- Outer covering of a cylindrical battery cell. The steel can is the live negative pole and must be insulated from neighbouring cells and from the strip on the positive end.
- Datum: the can's bottom face. The can is 32.2 mm in diameter and 70.4 mm tall, with outer edges rounded 1.4 mm at both ends.
- A groove runs round it, centred at 65.1 mm, 2.4 mm wide and 2.5 mm deep. Its edges are rounded 1 mm, so it is 4.4 mm wide at the can's surface.
- A loose insulating washer lies on the can's top: 30.8 mm outside, 17.4 mm bore, 0.4 mm thick. The covering must hold it down.
- The bottom must stay bare over at least 20 mm diameter for a welded strip.
- Finished cell, covering included: at most 32.5 mm in diameter and 71.5 mm tall.
- It must not slide off in handling or vibration.
- -40 to 80 °C.
- Needed: 5 million a year.

Only 0.3 mm of diameter is left over the can, so the covering has to be a thin film. A wall of 0.1 mm brings the cell to 32.4 mm; 0.2 mm would make it 32.6, over the limit. With the washer and a film at each end the height is 71.0 mm.

It is PET tube, bought expanded, cut to length, slipped over the can and shrunk with hot air. One piece then covers barrel and both edges without a seam or glue.

The tube overhangs both ends and shrinks inward over them. At the top it closes to 23.5 mm, which traps the washer under 3.65 mm of film all round. At the bottom it closes to 25 mm. That leaves more than the 20 mm needed for the strip, and still grips 2.2 mm of the flat beyond the rounded edge.

Over the groove the film stays taut and dips only about 0.4 mm. The dip and the two turned-in ends keep it from sliding.

The model, in FreeCAD:

```python
"""Sleeve. Heights count from its own bottom face, 0.1 mm below the can's bottom face."""

from math import radians, sin, tan
import FreeCAD as App
import Part
from FreeCAD import Vector

CELL_D, CELL_H = 32.4, 71  # mates with a holder for cell 32700
SLEEVE_T = 0.1
SLEEVE_TOP_D = 23.5
SLEEVE_BOTTOM_D = 25  # bare negative contact
WAIST_ANGLE, WAIST_R = 16, 4
RIM_H, RIM_ANGLE, RIM_BLEND, RIM_R = 1.4, 20, 2, 0.4  # taut from the crimp to the washer's edge
WASHER_T = 0.4
MOUTH_T = 0.5
HEEL_R = 1.4
SHOULDER_R = 1
GROOVE_W = 2.4
GASKET_WALL = 0.6
GASKET_SEAT = 0.8
CAP_T = 0.8
DISC_T = 0.45
CELL_R = CELL_D / 2
HEEL = HEEL_R + SLEEVE_T
Z_CRIMP = CELL_H - SLEEVE_T - WASHER_T
Z_HEM = Z_CRIMP - MOUTH_T - GASKET_WALL
Z_CAP = Z_HEM - DISC_T - CAP_T
Z_DISC = Z_CAP - DISC_T
Z_SHELF = Z_DISC - GASKET_SEAT
Z_GROOVE = Z_SHELF - MOUTH_T - GROOVE_W / 2


def strip(t, *corners):
    """The section of a sheet of thickness t that lies to the left of the line through the corners."""
    ways = [(Vector(*b[:2]) - Vector(*a[:2])).normalize() for a, b in zip(corners, corners[1:])]
    back = []
    for corner, a, b in zip(corners, ways[:1] + ways, ways + ways[-1:]):
        left = Vector(-a.y - b.y, a.x + b.x, 0)
        p = Vector(*corner[:2]) + left * (t / (1 + a.dot(b)))
        back.append((p.x, p.y, *(r - t if a.cross(b).z > 0 else r + t for r in corner[2:])))
    return section(*corners, *reversed(back))


def section(*corners):
    """A face with corners (x, y) or, rounded, (x, y, radius)."""
    points = [Vector(*c[:2]) for c in corners]
    bends = []
    for i, corner in enumerate(corners):
        p = points[i]
        if len(corner) == 2:
            bends.append((p,))
            continue
        radius = corner[2]
        u = (points[i - 1] - p).normalize()
        v = (points[(i + 1) % len(points)] - p).normalize()
        angle = u.getAngle(v) / 2
        reach = radius / tan(angle)
        middle = p + (u + v).normalize() * (radius / sin(angle) - radius)
        bends.append((p + u * reach, middle, p + v * reach))
    edges = []
    for bend, following in zip(bends, bends[1:] + bends[:1]):
        if len(bend) == 3:
            edges.append(Part.Arc(*bend).toShape())
        edges.append(Part.LineSegment(bend[-1], following[0]).toShape())
    return Part.Face(Part.Wire(edges))


shoulder = SHOULDER_R + SLEEVE_T
half = GROOVE_W / 2 + SHOULDER_R - shoulder * tan(radians(WAIST_ANGLE / 2))
waist = CELL_R - half * tan(radians(WAIST_ANGLE))
rim = CELL_R - RIM_H * tan(radians(RIM_ANGLE))
profile = strip(SLEEVE_T, (SLEEVE_BOTTOM_D / 2, 0), (CELL_R, 0, HEEL),
                (CELL_R, Z_GROOVE - half, shoulder), (waist, Z_GROOVE, WAIST_R), (CELL_R, Z_GROOVE + half, shoulder),
                (CELL_R, CELL_H - RIM_H, RIM_BLEND), (rim, CELL_H, RIM_R), (SLEEVE_TOP_D / 2, CELL_H))
profile.rotate(Vector(0, 0, 0), Vector(1, 0, 0), 90)
sleeve = profile.revolve(Vector(0, 0, 0), Vector(0, 0, 1), 360)

result = sleeve
Part.show(result)
```
